The window of a dial indicator needs something to hold it down that our service bench can take off again with a case knife. It should look like part of the bezel.

Take the top of the bezel's neck as height 0. The neck is 37.85 mm across with a 0.2 mm chamfer on top, and stands 1.5 mm above the bezel's 40 mm body, whose front edge is chamfered to 39 mm. The acrylic window's flange lies on the neck, 37.6 mm across and 0.6 mm thick. Above it the window is 36.6 mm across and rises to 2.4. Don't cover more of it than you must. The part turns with the bezel, under oily fingers and at 0 to 40 °C. Quantity: 4,000 a year.

A knife can lift a light press fit, so there are no threads or screws. The ring is turned from aluminium 6061-T6 tube and anodised to go with the bezel.

Its bore is 37.8 mm on the 37.85 mm neck. Even if the ring took all of the 0.05 mm, it would stretch 0.13 percent, or about 91 MPa, far below yield, so it can be refitted. The wall is 0.8 mm, which calls for light cuts.

A lip 0.6 mm thick, open to 37 mm, reaches over the flange by 0.3 mm and clears the window's body by 0.2 mm. Its underside lies at 0.6, right on the flange.

The ring is 2.5 mm high, so its lower edge stops 0.2 mm above the bezel's body. That seam is where the knife goes in. The outside is 39.4 mm with a 0.6 mm radius at the front, and the bore's mouth has a 0.2 mm chamfer to start on the neck.

The part in CadQuery (millimetres):

```python
"""Front ring. z = 0 is its front face, 1.2 mm above the top of the bezel's neck."""

import cadquery as cq

EDGE = 0.2
RING_D, RING_BORE, RING_H, RING_R = 39.4, 37.8, 2.5, 0.6
LIP_D, LIP_T = 37, 0.6

ring = (
    cq.Workplane("XY")
    .circle(RING_D / 2)
    .extrude(-RING_H)
    .faces(">Z")
    .edges()
    .fillet(RING_R)
)
ring = ring.faces(">Z").workplane(origin=(0, 0, 0)).hole(LIP_D)
ring = ring.faces("<Z").workplane(origin=(0, 0, 0)).hole(RING_BORE, RING_H - LIP_T)

# the inner edges of the two end faces
ring = (
    ring.faces("<Z or >Z")
    .edges()
    .filter(lambda e: e.radius() < RING_BORE / 2 + 1e-4)
    .chamfer(EDGE)
)

result = ring
```
